Pilot air above and outlet air below meet at this diaphragm, which drives an air regulator's stem 2.5 mm up and down and must seal at rim and hub against up to 1.0 MPa from either side. It spans from two 32 mm discs, held 2 mm apart on a 5 mm step of the stem, to a 44 mm opening in the plates; the lower plate has a recess 49 mm across and 1.7 deep, with a groove at its edge from 46.6 to 51.4 mm across and 2.7 deep, and the upper plate is flat. A woven cloth 0.3 mm thick, with a 7 mm hole and an outside of 50.6 mm, is bonded inside to carry the tension; it hardly stretches but can be formed beforehand. The air is dry and unlubricated, at 10 to 45 °C, and 10,000 are wanted each year.

The free gap is (44 − 32) / 2 = 6 mm. At 2.5 mm of travel the web must reach √(6² + 2.5²) = 6.5 mm, which is 8% more, and the cloth won't stretch that far. A shallow convolution 1.6 mm deep adds about 1.2 mm of length, enough for both directions.

It is pressed from NBR in a two-part mould, with the formed cloth between two sheets of rubber. The web is 2 mm thick, which leaves 0.85 mm of rubber on each side of the cloth. The price is a stiffer web.

At the rim, a bead 1.6 wide and 3.2 mm high is squeezed to 2.7, and the web inside it from 2 to 1.7. The cloth's edge comes out only at the bead's outer side, so air can't wick along it past the seal. At the hub, a collar 2.4 mm thick is pressed to 2 between the discs, and its 4.8 mm hole grips the 5 mm step.

CAD program (CadQuery, mm):

```python
"""Diaphragm."""

from math import cos, radians, sin
import cadquery as cq

BELLY_D = 44
DISC_D = 32
WEB_T = 2
ROLL_R, ROLL_SHOULDER, ROLL_ANGLE, CLOTH_HOLE, CLOTH_T = 1.7, 1.5, 60, 7, 0.3
BEAD_D = 49
BEAD_W = 1.6
BEAD_H = 3.2
BEAD_GROOVE_H = 2.7
CLOTH_D = BEAD_D + BEAD_W  # its edge comes out only beyond the seal, so that no air wicks along it
HUB_D = 8
HUB_HOLE = 4.8
HUB_H = 2.4


def web(hole, d, thickness):
    """The diaphragm's web, with a shallow convolution that takes pressure from either side."""
    middle = (DISC_D + BELLY_D) / 4
    half_width = (ROLL_R + ROLL_SHOULDER) * sin(radians(ROLL_ANGLE))
    start, end = middle - half_width, middle + half_width
    t = thickness / 2

    # where the shoulders meet the roll, on the upper and the lower face
    upper_x = (ROLL_R - t) * sin(radians(ROLL_ANGLE))
    upper_z = (ROLL_SHOULDER + t) * cos(radians(ROLL_ANGLE)) - ROLL_SHOULDER
    lower_x = (ROLL_R + t) * sin(radians(ROLL_ANGLE))
    lower_z = (ROLL_SHOULDER - t) * cos(radians(ROLL_ANGLE)) - ROLL_SHOULDER

    return (
        cq.Workplane("XZ")
        .moveTo(hole / 2, t)
        .lineTo(start, t)
        .tangentArcPoint((middle - upper_x, upper_z), relative=False)
        .tangentArcPoint((middle + upper_x, upper_z), relative=False)
        .tangentArcPoint((end, t), relative=False)
        .lineTo(d / 2, t)
        .lineTo(d / 2, -t)
        .lineTo(end, -t)
        .tangentArcPoint((middle + lower_x, lower_z), relative=False)
        .tangentArcPoint((middle - lower_x, lower_z), relative=False)
        .tangentArcPoint((start, -t), relative=False)
        .lineTo(hole / 2, -t)
        .close()
        .revolve(360, (0, 0, 0), (0, 1, 0))
    )


# seals on the stem, between the discs
hub = (
    cq.Workplane("XY")
    .workplane(offset=-HUB_H / 2)
    .circle(HUB_D / 2)
    .circle(HUB_HOLE / 2)
    .extrude(HUB_H)
)

bead = (
    cq.Workplane("XY")
    .workplane(offset=(WEB_T + BEAD_H - BEAD_GROOVE_H) / 2 - BEAD_H)
    .circle((BEAD_D + BEAD_W) / 2)
    .circle((BEAD_D - BEAD_W) / 2)
    .extrude(BEAD_H)
)

diaphragm = (
    web(HUB_HOLE, BEAD_D, WEB_T)
    .union(hub)
    .union(bead)
    .cut(web(CLOTH_HOLE, CLOTH_D, CLOTH_T))
)

result = diaphragm
```
